As the breaker's body is drawn out of its cradle, a bell crank releases the closing spring so that it can't come out charged. This part is the bell crank's bearing.

It turns on a fixed steel spacer of 10.03 mm diameter, between two plates 64 mm apart. The crank is a 3 mm steel plate with a 14 mm bore, fitted from the right. Its left face must stand 49.6 mm from the left plate's inner face. From the spacer's axis, its roller lies 87 mm to the rear and its tip 101 mm up. The tip has to meet a narrow foot on the half shaft, so it mustn't lean sideways.

The crank turns 3.5°, only when the body is taken out or put back. Its tip pushes with an estimated 10 N, so the roller takes 10 x 101 / 87 = 12 N. The pivot is greased, in indoor air. Quantity: 2,000 a year.

With loads near 10 N, wear and strength are easy; keeping a thin crank upright is the real task. On its own 3 mm of bore, a clearance of 0.07 mm would let the tip lean 0.07 / 3 x 101 = 2.4 mm. The hub is therefore 63.7 mm long and fills the space between the plates with 0.15 mm to spare at each end. The same clearance then gives 0.1 mm at the tip, and the plates locate the crank sideways.

The crank is pressed onto a 14.03 mm seat against a 16 mm shoulder. The end it passes over first is 13.5 mm, so it slides freely up to the seat. The bore is reamed to 10.1 mm; even if the whole 0.03 mm of the press fit closed it, the hub would still turn.

Brass C360 runs well on a greased steel spacer and turns quickly from bar.

The part in OpenSCAD (millimetres):

```openscad
// Discharge hub. z runs to the right from the left plate's outer face, so that plate's inner face lies at z = 3; the hub turns on the steel spacer.

$fn = 96;

SHEET = 3;  // steel plates
PRESS = 0.03;  // a made shaft over its hole
POLE_PITCH = 70;
POLES = spaced(4, POLE_PITCH);
MID = POLES[2];  // middle between the two plates
FRAME_GAP = 64;
FRAME_X = [MID - FRAME_GAP / 2 - SHEET, MID + FRAME_GAP / 2 + SHEET];  // outer faces
DISCHARGE_X = 52.6;
DISCHARGE_SEAT = 14;
eps = 0.01;

function spaced(count, pitch, middle = 0) =
    [for (k = [0 : count - 1]) middle + (k - (count - 1) / 2) * pitch];

// Turns a stepped shaft along z, each step [diameter, up to z], with chamfered ends.
module shaft(start, steps, edge = 0.4) {
    last = len(steps) - 1;
    r = steps[last][0] / 2;
    end = steps[last][1];
    rotate_extrude()
        polygon([
            [0, start],
            [steps[0][0] / 2 - edge, start],
            for (i = [0 : last]) each [
                [steps[i][0] / 2, i == 0 ? start + edge : steps[i - 1][1]],
                [steps[i][0] / 2, i == last ? end - edge : steps[i][1]]
            ],
            [r - edge, end],
            [0, end]
        ]);
}

left = FRAME_X[0] + SHEET + 0.15;
right = FRAME_X[1] - SHEET - 0.15;

difference() {
    shaft(left, [
        [DISCHARGE_SEAT + 2, DISCHARGE_X],
        [DISCHARGE_SEAT + PRESS, DISCHARGE_X + SHEET + 1],
        [DISCHARGE_SEAT - 0.5, right]
    ]);
    translate([0, 0, left - eps])
        cylinder(d = 10.1, h = right - left + 2 * eps);
}
```
